- Anchors one corner of a truck's roll-over cab under the deck plate.
- It lies on a hollow steel bearer, 200 mm wide, that runs fore and aft. The deck plate is 40 mm above the bearer. The part is welded to both.
- Datum: the middle of the bearer's top face, at this corner.
- Four M24 bolts of class 10.9 come down through the deck, at ±200 mm along the bearer and at 10 and 70 mm to the cab's outer side. They reach 34 mm below the deck plate's underside.
- In a roll-over each bolt may pull with its proof load, 293 kN.
- No spanner reaches under the deck plate here.
- 400 a year for 100 trucks.

With no room for nuts, the part itself must hold the threads. A length of 200 × 40 mm flat bar in S355 fills the gap between bearer and deck exactly and matches the bearer's width, so it only needs sawing, drilling and tapping.

The bolts engage over 34 mm. At proof load the thread shears at about 293 kN / (π × 24 × 34 × 0.75 mm²) = 152 MPa, under the roughly 200 MPa at which S355 yields in shear. The last 6 mm keep the bolts' ends off the bearer.

The bar is 540 mm long, which leaves 70 mm beyond the end holes. The outer pair has only 30 mm to the bar's long edge, because the cab's posts stand outside the bearer's middle.

CAD program (FreeCAD, mm):

```python
"""Cab seat. The brief's datum is at z = 4474 here; x runs along the bearer, and the cab's outer side is toward -y."""

import FreeCAD as App
import Part
from FreeCAD import Vector

DECK_Z = 4520
DECK_T = 6
DECK_LOW = DECK_Z - DECK_T
CAB_SEAT = {"w": 200, "h": 40}
BEARER_IN = 40
POST_BOLTS = [(x, y) for x in (-150, 250) for y in (-30, 30)]  # behind a rear post and ahead of it

bolts = [(u - 50, v - BEARER_IN) for u, v in POST_BOLTS]

low = DECK_LOW - CAB_SEAT["h"]
seat = Part.makeBox(2 * 270, CAB_SEAT["w"], CAB_SEAT["h"], Vector(-270, -CAB_SEAT["w"] / 2, low))
holes = [Part.makeCylinder(24 / 2, CAB_SEAT["h"] + 2, Vector(x, y, low - 1)) for x, y in bolts]

result = seat.cut(holes)
Part.show(result)
```
